Two metal optical receptacles pass through a metal bulkhead, and radio noise escapes round them. Design the seal.

Datum is the midpoint between the receptacles' axes, which lie 3.125 to each side. Their barrels have 2.9 diameter, and behind the bulkhead each carries a flange of 4.4. Bulkhead and flange end up 0.6 apart. The barrels enter 0.45 too low and then rise to their place, so the bulkhead's holes are 2.95 wide and lengthened 0.45 downward; the seal must allow the same movement. It should also push the flanges steadily rearward against their holder, so that they do not rattle.

The bay behind the bulkhead is 11.6 wide at the level 2.8 above the datum and wider below; its roof is 3.1 above. Ribs for the flanges' holder hang from the roof, 1.5 behind the bulkhead, and the seal comes up from below in front of them. The seal is placed first and must stay on the bulkhead by itself. 0 to 70 °C; 50,000 a year, one for both receptacles.

It must conduct and push at the same time, which calls for a soft sheet: silicone filled with nickel-graphite, tacky on the bulkhead's side. At 0.8 thick it is squeezed by a quarter in the 0.6 gap and keeps pressing the flanges back.

One piece, 11.4 x 5.6, serves both receptacles. It leaves 0.1 on each side at the bay's narrowest level, so the walls place it sideways only roughly: the barrels have just 0.025 to each side in its holes. In height nothing places it: the roof is 0.3 above it, and a seal pushed up that far would stand about 0.27 into the path of the barrels as they enter low. So it is pressed on over two pins, 2.9 wide and 3.35 high, that stand 0.5 out of the bulkhead's holes and are then drawn out to the front. The ribs leave 1.5 - 0.8 = 0.7 for the pins; longer ones would keep the seal from coming up behind them.

The two holes copy those in the bulkhead: 2.95 wide and 3.40 high, lengthened downward so that the barrels can enter low and rise. Once they are up, the 4.4 flange still covers the hole's lower end by about 0.27, so the ring of contact stays closed all round. That is its narrowest place.

The outline has 0.5 corners and is cut on a steel rule.

The part in CadQuery (millimetres):

```python
"""EMI gasket. Seals both receptacles to the bulkhead, and pushes their flanges back on their holder.
Origin midway between the receptacles' axes, on the face toward the flanges; y is up, z runs to the bulkhead."""

import cadquery as cq

PORT_PITCH = 6.25
BORE_D = 2.95
DROP = 0.45
PORTS = (-PORT_PITCH / 2, PORT_PITCH / 2)
GASKET_W = 11.4
GASKET_H = 5.6
GASKET_T = 0.8
GASKET_R = 0.5

gasket = (
    cq.Workplane("XY")
    .box(GASKET_W, GASKET_H, GASKET_T, centered=(True, True, False))
    .edges("|Z")
    .fillet(GASKET_R)
)

slots = (
    cq.Workplane("XY")
    .pushPoints([(x, -DROP / 2) for x in PORTS])
    .slot2D(DROP + BORE_D, BORE_D, 90)
    .extrude(GASKET_T)
)

result = gasket.cut(slots)
```
